Please design the cap that closes the left outer wing of a 3 m survey drone. The panel ends as an open, hollow section: leading edge at y = 86, chord 186 mm, skins 1 mm thick, the outer face 19 mm above and 7 mm below the chord plane at y = 12. Over the last 74 mm to the trailing edge the faces run straight, at 1.2 + 0.19a above and 1.2 + 0.055a below, with a measured from that edge.

Inside, the spar and webs stop 13 mm short of the panel's end. Outward you have 60 mm. Air load at 3 g is about 5 N, but crews will stand the 0.8 kg panel on its tip in wet grass. It should leave the air cleanly and add as little mass as possible this far out. 150 a year.

Mass at the tip and knocks from the ground matter more here than the 5 N of air load. A hollow shell in tough PA12 suits both, and printing it from powder needs no tool for a doubly curved shape.

- The shell runs 46 mm outward. Its chord shrinks from 186 to 72 mm and its middle rises by 10 mm, so the end closes in a smooth curve.
- Walls are 1 mm, and 3 mm at the leading edge, which thins to about 1.5 mm where it curves back over the last 10 mm. The outermost 4 mm is solid, which is where the panel stands on the ground. The cavity also stops 14 mm ahead of the trailing edge, where the section is under 6 mm thick.
- A hollow plug reaches 12 mm into the panel, 1 mm short of the spar, with 0.1 mm for glue under the skins. It ends 56 mm ahead of the trailing edge.
- The cavity opens through the plug, so loose powder can be emptied out.

The model, in FreeCAD:

```python
"""Left wing tip. x = 0 is the panel's root, so the panel ends at x = -975; y runs forward, and z up from the chord plane."""

import math
import FreeCAD as App
import Part
from FreeCAD import Vector

GLUE = 0.1  # bond line
WING_FOIL = ((0.065, 0.30, 0.19), (0.04, 0.25, 0.055))
CURVED = 0.6  # share of the chord ahead of the straight part
EDGE = 1.2  # half the trailing edge's thickness
PANEL = 975
OUTER = ((0, 86, 256), (PANEL, 86, 186))
TIP_ROWS = ((0, 86, 186, 0), (14, 85, 184, 0.5), (27, 81, 176, 2), (37, 71, 157, 5), (43, 53, 122, 8), (46, 28, 72, 10))  # x, leading edge, chord, rise
WING_SKIN = 1.0
TIP_PLUG = 12
FLAP = 50
SHELL = 1.0


def wire_of(*runs):
    """A wire of runs of points: two make a line, four a cubic."""
    edges = []
    for run in runs:
        if len(run) == 2:
            edges.append(Part.LineSegment(*run).toShape())
        else:
            curve = Part.BezierCurve()
            curve.setPoles(run)
            edges.append(curve.toShape())
    return Part.Wire(edges)


def lofted(wires, ruled=False):
    return Part.makeLoft(wires, True, ruled, False, 8)


def station(plan, x):
    (x0, le0, chord0), (x1, le1, chord1) = plan
    share = (x - x0) / (x1 - x0)
    return le0 + (le1 - le0) * share, chord0 + (chord1 - chord0) * share


def flank(le, chord, form, inset=0, short=0):
    """Points (y, height) of one flank: a cubic from the nose, then the end of its straight part, cut short ahead of the trailing edge."""
    nose, crest, slope = form
    line = lambda ahead: (le - chord + ahead, EDGE + slope * ahead - inset * math.hypot(1, slope))
    return [(le - inset, 0), (le - inset, nose * chord - 1.5 * inset), line((1 - crest) * chord), line((1 - CURVED) * chord), line(max(short, inset))]


def foil(x, le, chord, forms, rise=0, inset=0, short=0):
    """An aerofoil's outline in the plane (y, z) at x."""
    upper, lower = [[Vector(x, y, rise + way * z) for y, z in flank(le, chord, form, inset, short)] for form, way in zip(forms, (1, -1))]
    return wire_of(upper[:4], upper[3:], (upper[4], lower[4]), lower[:2:-1], lower[3::-1])


def panel(plan, forms, x0, x1, **cut):
    return lofted([foil(x, *station(plan, x), forms, **cut) for x in (x0, x1)], ruled=True)


def make_right_wing_tip():
    section = lambda x, le, chord, rise, **cut: foil(PANEL + x, le, chord, WING_FOIL, rise, **cut)
    spigot = lambda inset, reach, short: panel(OUTER, WING_FOIL, PANEL - reach[0], PANEL + reach[1], inset=WING_SKIN + GLUE + inset, short=short)
    tip = lofted([section(*row) for row in TIP_ROWS])
    tip = tip.cut(lofted([section(x + SHELL * (x == 0) - SHELL * (x == TIP_ROWS[4][0]), le - 2, chord - 2, rise, inset=SHELL, short=14) for x, le, chord, rise in TIP_ROWS[:5]]))
    tip = tip.fuse(spigot(0, (TIP_PLUG, SHELL / 2), FLAP + 6))
    return tip.cut(spigot(SHELL, (TIP_PLUG + 1, 2 * SHELL), FLAP + 6 + SHELL))


part = make_right_wing_tip()

result = part.mirror(Vector(0, 0, 0), Vector(1, 0, 0))
Part.show(result)
```
